A mower's camera housing is closed from above by a metal cover, and this piece keeps water out of the joint.

Datum: the middle of the housing's rear edge, X forward. The rim's outline has corners at (0, ±42), (78, ±42), (92, ±37), (124, ±37) and (133, ±29), with radii of 6, 8, 8, 8 and 5. The rim is 2.5 wide. Screws come down at (40, ±35) and (115, ±30) into bosses 9 across, level with the rim and joined to it. Round each screw the cover has a sleeve 6 across that lands on its boss and holds the cover 1.4 above the rim. Water can run down past the screw heads.

The mower is hosed, stands in sun and frost, and the cover comes off for repairs. 20,000 a year.

The gap is fixed at 1.4 mm by the cover's sleeves, so the seal must be soft enough not to lift the cover off them. Closed-cell foam 2 mm thick is squeezed by 30% and needs little force from four screws.

A plain ring round the rim would leave four leaks, since water also comes down the screws. So the band, 2.5 mm wide like the rim, swells into an eye at each one. The hole is 6.2, which clears the 6 mm sleeve. The eye is 10 wide, which leaves at least 1.9 mm of foam round the hole, 1.4 of it on the housing's boss.

Ring and eyes are one piece. It lies flat and is cut in one stroke of a steel-rule die, and nobody has to place four loose washers.

The part in CadQuery (millimetres):

```python
"""Camera gasket, drawn at its place along the mower: the middle of the housing's rear edge is at X = 268, Y = 0. Z = 0 is the gasket's underside."""

import cadquery as cq

SIDES = (1, -1)


def paired(spots):
    return [(x, side * y) for x, y in spots for side in SIDES]


def symmetric(half):
    return [*half, *((x, -y) for x, y in half[::-1])]


GASKET_THICK = 2
SEAL_SLEEVE = 6
CAMERA_WALL = 2.5
CAMERA_FRONT = 401
CAMERA_PLAN = symmetric([(268, 42), (346, 42), (360, 37), (CAMERA_FRONT - 9, 37), (CAMERA_FRONT, 29)])
COVER_SCREWS = paired([(383, 30), (308, 35)])
GASKET_EYE = 10

plate = (
    cq.Workplane("XY")
    .polyline(CAMERA_PLAN)
    .close()
    .extrude(GASKET_THICK)
    .edges("|Z and (not <X) and (not >X)")
    .fillet(8)
    .edges("|Z and <X")
    .fillet(6)
    .edges("|Z and >X")
    .fillet(5)
)

# The inner outline of the camera's gasket
opening = (
    plate.faces(">Z")
    .wires()
    .toPending()
    .offset2D(-CAMERA_WALL)
    .extrude(-GASKET_THICK, combine=False)
)
gasket = plate.cut(opening)

# An eye at each screw, rounded towards the middle and running into the wall
eye = (
    cq.Workplane("XY")
    .box(GASKET_EYE, GASKET_EYE, GASKET_THICK, centered=(True, True, False))
    .edges("|Z and <Y")
    .fillet(GASKET_EYE / 2 - 0.5)
)
for x, y in COVER_SCREWS:
    turn = 0 if y > 0 else 180
    gasket = gasket.union(eye.rotate((0, 0, 0), (0, 0, 1), turn).translate((x, y, 0)))

holes = (
    cq.Workplane("XY")
    .pushPoints(COVER_SCREWS)
    .circle((SEAL_SLEEVE + 0.2) / 2)
    .extrude(GASKET_THICK)
)

result = gasket.cut(holes)
```
